- Closes the service opening under the base of a small painting robot and keeps its purge air in.
- Datum: the centre of the opening, on the floor plane.
- The base has a round recess, 146 mm across, whose flat seat lies 5.5 mm above the floor. The opening within it is 120 mm across.
- An O-ring of 1.5 mm cord lies in a groove in that seat, 124 mm inside and 128 outside, 1.15 deep.
- Six M4 threads in the seat on a 136 mm circle, the first at 30° from the forward axis.
- Nothing may stand below the floor plane.
- Load: under 10 mbar from inside, and the squeeze of the O-ring.
- Comes off for work on a motor and belt. Paint booth air outside.
- 300 a year.

The plate needs a flat face for the O-ring and must stay inside a shallow recess. A laser-cut disc of 5052-H32 does both with no machining, and anodising protects it.

Thickness follows from the recess. A button-head M4 screw is 2.2 mm high, so 5.5 − 2.2 leaves 3.3 mm. I take 3 mm sheet, and the heads end 0.3 mm above the floor. Countersinking would only add a step.

The disc is 145 mm across, which leaves 0.5 mm all round in the recess. The six holes are 4.5 mm on the 136 mm circle, with 2.25 mm of metal outside them. They lie outside the O-ring, so the screws need no seals of their own. The plate seats on metal, and the groove's depth alone sets the squeeze.

The part in build123d (millimetres):

```python
"""Bottom plate, drawn with its underside on z = 0; once fitted, that face lies 2.5 above the floor."""

import math
from typing import NamedTuple
from build123d import *

CENTRE = [(0, 0)]
PITCH = {2: 0.4, 2.5: 0.45, 3: 0.5, 4: 0.7, 5: 0.8, 6: 1, 8: 1.25}
CLEAR = {2: 2.4, 2.5: 2.9, 3: 3.4, 4: 4.5, 5: 5.5, 6: 6.6}


def ring(pcd, count, start=None, at=(0, 0)):
    """Spots on a bolt circle, the first half a pitch from the x axis unless a start angle is given."""
    turns = [math.radians((180 / count if start is None else start) + k * 360 / count) for k in range(count)]
    return [(at[0] + pcd / 2 * math.cos(t), at[1] + pcd / 2 * math.sin(t)) for t in turns]


def on_z(z, way, spots):
    return [Location((x, y, z), (90 - 90 * way, 0, 0)) for x, y in spots]


def sunk(places, deep):
    return [p * Pos(0, 0, -deep) for p in places]


class Screws(NamedTuple):
    """A set of screws: the seats of their heads, thread, length, length through the clamped pieces, counterbore."""
    name: str
    seats: list
    d: float
    length: float
    grip: float
    pocket: float = 0
    kind: str = "ISO4762"

    @property
    def mouths(self):
        return sunk(self.seats, self.grip)

    @property
    def thread(self):
        return self.length - self.grip + 2 * PITCH[self.d]

    @property
    def copies(self):
        return [f"{self.name}-{k + 1}" for k in range(len(self.seats))]


class Seat(NamedTuple):
    """A machined round recess: its mouth, diameter, depth and lead-in."""
    places: list
    d: float
    deep: float
    lead: float = 0


NOTCH_H = 5.5
HATCH_SEAT = Seat(on_z(0, -1, CENTRE), 146, NOTCH_H)
HATCH_T = 3
HATCH_PCD = 136
HATCH_SCREWS = Screws("Bottom plate screw", on_z(NOTCH_H - HATCH_T, -1, ring(HATCH_PCD, 6)), 4, 8, HATCH_T, kind="ISO7380")

with BuildPart() as piece:
    with BuildSketch():
        Circle(HATCH_SEAT.d / 2 - 0.5)
        with Locations(*ring(HATCH_PCD, 6)):
            Circle(CLEAR[HATCH_SCREWS.d] / 2, mode=Mode.SUBTRACT)
    extrude(amount=HATCH_T)

result = piece.part
```
